- Side wall of a control cabinet, with the opening for its door.
- Datum: cabinet front and floor plate; y runs back, z up.
- Neighbours, all welded to it: a sill with its top at z 3; the front panel's return, which ends at y 48; a roof with its underside at z 1,018; and behind the opening a rebate of 2 mm sheet, on which the door shuts and which stands 10 mm into the opening all round. The roof slopes down at 45° from y 284 to z 782 at y 48.
- The next cabinet section starts at y 708.5 and must stay separate.
- Technicians need an opening of at least 540 × 900 mm; its upper front corner may follow the slope.
- Two hinges on the opening's rear edge, with their pins at y 610.5, in the middle of the door's 3 mm gap, and centred at z 145 and 875. Each leaf is 50 mm high and reaches 23 mm from the pin, with M4 screws 17 mm from the pin and 30 mm apart.
- Carries the door's weight; dry hall; 300 a year.

I make the wall from one flat piece of 2 mm DC01, laser-cut, because a frame of welded strips would need straightening round the door.

The opening runs from y 48 to 612 and from z 35 to 985, so it is 564 × 950 mm. The rebate takes 10 mm off each side and leaves 544 × 930 mm clear, which is still enough. The opening's upper front corner is cut at 45°, which leaves an even band of 35 mm along the sloping roof. The sheet has no front strip. The front panel's return already ends where the opening begins, so the wall is a C that the return closes.

The rear band is 95 mm wide, since it bears the hinges and the door's weight. Its four Ø5.4 holes take M4 clinch nuts, because 2 mm of sheet is too thin for a thread. The rear edge stops at y 707.5, 1 mm short of the next section.

The outside edges are ground off before welding, and so are the opening's, by 0.3 mm, since hands reach through it; and the finished cabinet is powder coated white.

The part in build123d (millimetres):

```python
"""Door frame."""

from dataclasses import dataclass
from math import acos, sin, sqrt, tan
from build123d import *

class Sizes:
    """A set of named sizes."""

    def __init__(self, **sizes):
        self.__dict__.update(sizes)


CLINCH = Sizes(m=4, hole=5.4, shank=0.9, d=7.9, high=2)  # self-clinching nut
CAB_W = 380
CAB_H = 1020
FRONT_H = 737
SEAM_Y, SEAM = (708, 920), 1
SHEET, BEND_R = 2, 2
SILL_T = 3
DOOR_Y = (48, 612)
DOOR_Z = (35, 985)
DOOR_DROP = 50
DOOR_GAP = 3
HINGE_Z, HINGE = (145, 875), Sizes(leaf=23, high=50, t=4, knuckle=9, screw_x=17, screw_y=15)
DOWN = (Align.CENTER, Align.CENTER, Align.MAX)
HERE = Location()


def frame(origin, x, z):
    return Location(Plane(origin, x_dir=x, z_dir=z))


def axis_of(at):
    return Plane(at).z_dir


def corners(points):
    """A closed outline as (point, middle of the arc that leads to it, or None). A third number at a point rounds it, or, if negative, chamfers it."""
    run = []
    for k, point in enumerate(points):
        here, size = Vector(point[:2]), point[2] if len(point) > 2 else 0
        if not size:
            run.append((here, None))
            continue
        back, ahead = ((Vector(other[:2]) - here).normalized() for other in (points[k - 1], points[(k + 1) % len(points)]))
        half = acos(back.dot(ahead)) / 2
        leg = size / tan(half) if size > 0 else -size
        middle = here + (back + ahead).normalized() * (size / sin(half) - size) if size > 0 else None
        run += [(here + back * leg, None), (here + ahead * leg, middle)]
    return run


def outline(points):
    run = corners(points)
    with BuildSketch() as sketch:
        with BuildLine():
            for (start, _), (end, middle) in zip(run[-1:] + run, run):
                if middle is not None:
                    ThreePointArc(start, middle, end)
                elif (end - start).length > 1e-6:
                    Line(start, end)
        make_face()
    return sketch.sketch


def slab(points, height, at=HERE, mode=Mode.ADD):
    """Extrudes an outline along the z axis of at."""
    extrude(at * outline(points), abs(height), dir=axis_of(at) * (1 if height > 0 else -1), mode=mode)


def panel(points, at):
    """A flat of sheet, behind the face at."""
    slab(points, -SHEET, at)


@dataclass
class Holes:
    """Like holes, each going down from its place."""
    places: list
    d: float
    depth: float
    through: bool = True
    pitch: float = 0  # tapped
    reamed: bool = False
    counterbore: tuple = ()
    countersink: float = 0

    @property
    def drilled_depth(self):
        return self.depth + (0 if self.through else 4 * self.pitch)


def drill(groups):
    for holes in groups:
        with Locations(*holes.places):
            Cylinder(holes.d / 2, holes.depth, align=DOWN, mode=Mode.SUBTRACT)
            if holes.pitch and not holes.through:
                Cylinder((holes.d - holes.pitch) / 2, holes.drilled_depth, align=DOWN, mode=Mode.SUBTRACT)
            if holes.counterbore:
                Cylinder(holes.counterbore[0] / 2, holes.counterbore[1], align=DOWN, mode=Mode.SUBTRACT)
            if holes.countersink:
                with Locations((0, 0, 1)):
                    Cone(holes.d / 2, holes.countersink / 2 + 1, (holes.countersink - holes.d) / 2 + 1, align=DOWN, mode=Mode.SUBTRACT)


HALF = CAB_W / 2
ROOF_UNDER = CAB_H - SHEET
EAVE = FRONT_H - SHEET * sqrt(2)  # height at which the sloping roof's underside would meet the front face
LEFT = frame((-HALF, 0, 0), (0, -1, 0), (-1, 0, 0))
FRONT_END = SEAM_Y[0] - SEAM / 2
HINGE_AT = [LEFT * Pos(DOOR_GAP / 2 - DOOR_Y[1], z, HINGE.knuckle / 2) for z in HINGE_Z]


def pierced(places, d):
    return Holes(places, d, SHEET)


def door_outline(grow):
    (front, rear), (low, high), slope = (DOOR_Y[0] - grow, DOOR_Y[1] + grow), (DOOR_Z[0] - grow, DOOR_Z[1] + grow), EAVE - DOOR_DROP + grow * sqrt(2)
    return [(-front, slope + front), (slope - high, high), (-rear, high), (-rear, low), (-front, low)]


def hinge_screws(side, z):
    return [Pos(side * HINGE.screw_x, y * HINGE.screw_y, z) for y in (-1, 1)]


def hinge_nuts(side):
    return [at * place for at in HINGE_AT for place in hinge_screws(side, -HINGE.knuckle / 2)]


with BuildPart() as wall:
    panel([(-DOOR_Y[0], SILL_T), (-FRONT_END, SILL_T), (-FRONT_END, ROOF_UNDER), (EAVE - ROOF_UNDER, ROOF_UNDER, BEND_R), (-DOOR_Y[0], EAVE + DOOR_Y[0]), *door_outline(0)], LEFT)
    drill([pierced(hinge_nuts(-1), CLINCH.hole)])

result = wall.part
```
